In a toy robot's greased gearbox, this gear turns the drive through a right angle, from a motor to a parallel shaft, while running loose on a fixed 1.5 mm steel shaft. Measured along that shaft from the gearbox's middle plane, the nylon motor pinion (9 teeth, module 0.5, shift +0.3) crosses at 7.6 mm, covering 4.5 to 10.0 mm out from the shaft, and a nylon wheel (35 teeth, module 0.5, shift −0.3) lies at 6.0 to 8.6 mm, 10.92 mm away, with a 4 mm hub that runs on outward. The steps should be about 3.5 and 3.9 to 1 with 2.3 mN m from the stalled motor; a mirrored gear begins at the middle plane, a case boss stands at 12.7 mm, a fixed pin 10.5 mm from the shaft ends at 12.1 mm, and we need 100,000 a year.

Two steps on one shaft suggest one moulding: a 32-tooth crown (32/9 = 3.56) and a 9-tooth pinion (35/9 = 3.89). Acetal runs well against both nylon mates. All the teeth draw along the axis, so a mould parted at the crown's face needs no slides.

The crown's teeth lie round the 8.0 mm pitch radius, between 7.8 and 8.75 mm. Their tips stop at 9.48 mm, clear of the 35-tooth wheel below. The disc's 8.8 mm radius passes the neighbour's hub by less than 0.2 mm, and its back at 11.6 mm stays 0.5 mm short of the fixed pin.

The motor pinion pushes the crown outward. I therefore run the hub to 12.65 mm, only 0.05 mm from the boss, because more float would make the mesh shallower. The hub is 12.6 mm long on a 1.65 mm bore, which limits tilt.

The part in CadQuery (millimetres):

```python
"""Crown wheel."""

import math
import cadquery as cq


class Gear:
    def __init__(self, module, teeth, shift, addendum, thinning):
        self.module = module
        self.teeth = teeth
        self.shift = shift
        self.addendum = addendum
        self.thinning = thinning


PLAY = 0.1  # off each side of an element
DRAFT = 0.6
COLLAR_D = 5.8
PRESSURE_ANGLE = 20
PINION = Gear(0.5, 9, 0.3, 0.85, 0.07)  # on the motor, and on the crown wheel
CROWN_TEETH = 32
SHAFT_BORE = 1.65
GEAR_HUB_D = 4
GEAR_HUB_X = (0.15, 12.5)
END_FLOAT = 0.2
CROWN_FLOAT = 0.05  # the mesh pushes the crown wheel against its boss
MIDDLE_X = (1, 6, 8.6)  # pinion, wheel
CROWN_RIM = (7.8, 8.8)
CROWN_DEPTH = 1.88  # from the pinion's axis to the crown's tips; float, cradle and tilt open it to 2.06, where the contact ratio is still 1.15
CROWN_BACKLASH = 0.16
CROWN_BACK_X = 11.6  # clear of the pins' tips
MOTOR_FLATS = 15.1
MOTOR_X = MOTOR_FLATS / 2 + 0.05
FAR = 100
TAPER = math.tan(math.radians(DRAFT))


def polar(radius, degrees):
    return radius * math.cos(math.radians(degrees)), radius * math.sin(math.radians(degrees))


CROWN_FACE_X = MOTOR_X + PINION.module * (PINION.teeth / 2 + PINION.shift + 1.25)


def turned(*points):
    """A solid of revolution about z, from (radius, z) points."""
    return cq.Workplane("XZ").polyline(points).close().revolve(360, (0, 0, 0), (0, 1, 0))


def cone(d, z0, z1):
    """A round of diameter d at z0, which narrows by the draft toward z1."""
    return turned((0, z0), (d / 2, z0), (d / 2 - abs(z1 - z0) * TAPER, z1), (0, z1))


def half_tooth(gear, radius):
    """Half the angle that an involute tooth takes at that radius, in radians."""
    angle, pitch = math.radians(PRESSURE_ANGLE), gear.module * gear.teeth / 2
    involute = lambda r: math.tan(lean := math.acos(min(pitch * math.cos(angle) / r, 1))) - lean
    thick = gear.module * (math.pi / 2 + 2 * gear.shift * math.tan(angle)) - gear.thinning
    return thick / (2 * pitch) + involute(pitch) - involute(radius)


def teeth(gear, z0, z1):
    """Involute teeth, one of them on +x."""
    angle = math.radians(PRESSURE_ANGLE)
    pitch = gear.module * gear.teeth / 2
    base, tip, root = pitch * math.cos(angle), pitch + gear.module * (gear.addendum + gear.shift), pitch - gear.module * (1.25 - gear.shift)
    half = lambda r: math.degrees(half_tooth(gear, r))
    step = 360 / gear.teeth
    outline = cq.Workplane("XY", origin=(0, 0, z0)).moveTo(*polar(root, -half(root)))
    for k in range(gear.teeth):
        rise, fall = [
            [polar(r, k * step + way * half(r)) for r in (root, base, (base + tip) / 2, tip)]
            for way in (-1, 1)
        ]
        if k > 0:
            outline = outline.lineTo(*rise[0])
        outline = (
            outline.lineTo(*rise[1])
            .threePointArc(rise[2], rise[3])
            .lineTo(*fall[3])
            .threePointArc(fall[2], fall[1])
            .lineTo(*fall[0])
        )
    return outline.close().extrude(z1 - z0)


def crown_tooth(radius):
    """A crown tooth's section at that radius: the rack that rolls there on the pinion."""
    rolling = radius * PINION.teeth / CROWN_TEETH
    flank = math.tan(math.acos(PINION.module * PINION.teeth / 2 * math.cos(math.radians(PRESSURE_ANGLE)) / rolling))
    half = rolling * (math.pi / PINION.teeth - half_tooth(PINION, rolling)) - CROWN_BACKLASH / 2
    side = [(half + (z - MOTOR_X - rolling) * flank, z) for z in (MOTOR_X + CROWN_DEPTH, CROWN_FACE_X)]
    points = side + [(-y, z) for y, z in reversed(side)]
    return cq.Workplane("YZ", origin=(radius, 0, 0)).polyline(points).close().val()


hub_end = GEAR_HUB_X[1] + END_FLOAT - CROWN_FLOAT
tooth = cq.Solid.makeLoft([crown_tooth(CROWN_RIM[0]), crown_tooth(CROWN_RIM[1] - 0.05)], True)
crown = cq.Workplane("XY").polarArray(0, 0, 360, CROWN_TEETH).eachpoint(lambda loc: tooth.moved(loc))

wheel = (
    turned((0, CROWN_FACE_X), (CROWN_RIM[1], CROWN_FACE_X), (CROWN_RIM[1], CROWN_BACK_X), (GEAR_HUB_D / 2, CROWN_BACK_X), (GEAR_HUB_D / 2, hub_end), (0, hub_end))
    .union(teeth(PINION, MIDDLE_X[1] - PLAY, MIDDLE_X[2] + 4 * END_FLOAT))
    .union(cone(COLLAR_D, CROWN_FACE_X, MIDDLE_X[2] + 4 * END_FLOAT))
    .union(cone(GEAR_HUB_D - 0.5, MIDDLE_X[1], CROWN_FLOAT))
    .union(crown)
    .cut(cq.Workplane("XY").cylinder(FAR, SHAFT_BORE / 2))
)

result = wheel
```
